- Housing of a small magnetic sensor that clamps beside a rail on an air cylinder.
- Datum: the M3 clamping screw's axis, on the floor of the trough the rail stands in. The rail is 8.2 mm wide and centred on the screw; the trough's floor ends 11.4 mm from its centre.
- The housing is clamped on a spacer 7.8 mm square, whose top is 6.3 mm above the floor. An 8 mm washer goes on top.
- Inside: a circuit board 17.6 x 8.3 x 0.8 mm, pushed in lengthwise and held by its edges. It starts 2.9 mm behind the screw's axis.
- A rubber cap closes the end where the lead leaves, parallel to the rail.
- A lamp window, 3.2 x 4.2 x 1.05 mm with 8° sides, faces away from the cylinder.
- Screw pull about 670 N. Oil mist. 6,000 a year.

The board stands on edge, so the case can be a narrow sleeve beside the rail: 21 mm long, 7 mm wide and 10.6 mm high. Its near side is 4.3 mm from the screw's axis, clear of both the rail and the washer. Its far side, at 11.3 mm, still fits over the trough's floor.

A lug 2.8 mm thick reaches over the spacer and takes the screw in a 3.4 mm hole.

At 6,000 a year a moulding tool pays, and glass-filled PBT stands the oil and the clamping. The tool parts at the lug's underside, and the outer faces draft 0.6° away from there. A side core forms the room, 5 x 7.8 mm and 20 mm deep, open at one end only. The same core makes two grooves for the board's edges.

The window's seat tapers by 8° to match, so the window wedges in from outside.

The part in CadQuery (millimetres):

```python
"""Switch case. A sleeve beside the rail with a lug over it; the mould parts at the lug's underside."""

import cadquery as cq

TROUGH_DEPTH = 3
RAIL_W = 8.2
CASE_L, CASE_W, CASE_H, CASE_WALL, CASE_R = 21, 7, 10.6, 1, 0.3
CASE_GAP, CASE_SIDE_GAP = 0.4, 0.2  # to the trough floor and to the rail; the screw's play adds to the second
DRAFT = 0.6
LUG_W, LUG_T, LUG_R, SCREW_HOLE = 7.8, 2.8, 0.8, 3.4
SPACER_T = 3.3
LUG_Z = TROUGH_DEPTH + SPACER_T
CASE_X = -4
MOUTH_X = CASE_X + CASE_L
CASE_Y = -(RAIL_W / 2 + CASE_SIDE_GAP + CASE_W / 2)
CASE_Z = CASE_GAP + CASE_H / 2
CASE_TOP = CASE_GAP + CASE_H
ROOM_W, ROOM_H, ROOM_L, ROOM_R = CASE_W - 2 * CASE_WALL, 7.8, CASE_L - CASE_WALL, 0.6
GUIDE_W, GUIDE_H, GUIDE_Y = 1.5, 9, 1  # grooves for the board
WINDOW_L, WINDOW_W, WINDOW_T, WINDOW_TAPER = 3.2, 4.2, 1.05, 8
PANEL_X, PANEL_L, PANEL_W, PANEL_DEPTH, PANEL_RIB = 5.6, 2.8, 3.6, 0.2, 0.8  # sunk field beside the window
MOUTH = cq.Plane(origin=(MOUTH_X, CASE_Y, CASE_Z), xDir=(0, 1, 0), normal=(1, 0, 0))


def case_room():
    """The hollow of the case, with a groove above and below for the board's edges."""
    room = (
        cq.Workplane(MOUTH)
        .placeSketch(cq.Sketch().rect(ROOM_W, ROOM_H).vertices().fillet(ROOM_R))
        .extrude(-ROOM_L, taper=DRAFT)
        .faces("<X")
        .edges()
        .fillet(CASE_R)
    )
    guides = (
        cq.Workplane(MOUTH)
        .center(GUIDE_Y, 0)
        .rect(GUIDE_W, GUIDE_H)
        .extrude(-ROOM_L, taper=DRAFT)
    )
    return room.union(guides)


plan = cq.Workplane("XY", origin=(CASE_X + CASE_L / 2, CASE_Y, LUG_Z))
upper = plan.rect(CASE_L, CASE_W).extrude(CASE_TOP - LUG_Z, taper=DRAFT)
lower = plan.rect(CASE_L, CASE_W).extrude(-(LUG_Z - CASE_GAP), taper=DRAFT)
case = (
    upper.union(lower)
    .faces("<Z or >Z")
    .edges()
    .filter(lambda e: e.Center().x < MOUTH_X - CASE_WALL)
    .fillet(CASE_R)
)

lug = (
    cq.Workplane("XY", origin=(0, -CASE_WALL / 2, LUG_Z))
    .placeSketch(cq.Sketch().rect(LUG_W, LUG_W + CASE_WALL).vertices(">Y").fillet(LUG_R))
    .extrude(LUG_T, taper=DRAFT)
)
screw_hole = cq.Workplane("XY").circle(SCREW_HOLE / 2).extrude(CASE_TOP)

window = (
    cq.Workplane("XY", origin=(0, CASE_Y, CASE_TOP))
    .rect(WINDOW_L, WINDOW_W)
    .extrude(-2 * WINDOW_T, taper=WINDOW_TAPER)
)
panel = (
    cq.Workplane("XY", origin=(PANEL_X, CASE_Y, CASE_TOP))
    .pushPoints([(0, -(PANEL_W + PANEL_RIB) / 4), (0, (PANEL_W + PANEL_RIB) / 4)])
    .rect(PANEL_L, (PANEL_W - PANEL_RIB) / 2)
    .extrude(-PANEL_DEPTH, taper=WINDOW_TAPER)
)

result = case.union(lug).cut(screw_hole).cut(case_room()).cut(window).cut(panel)
```
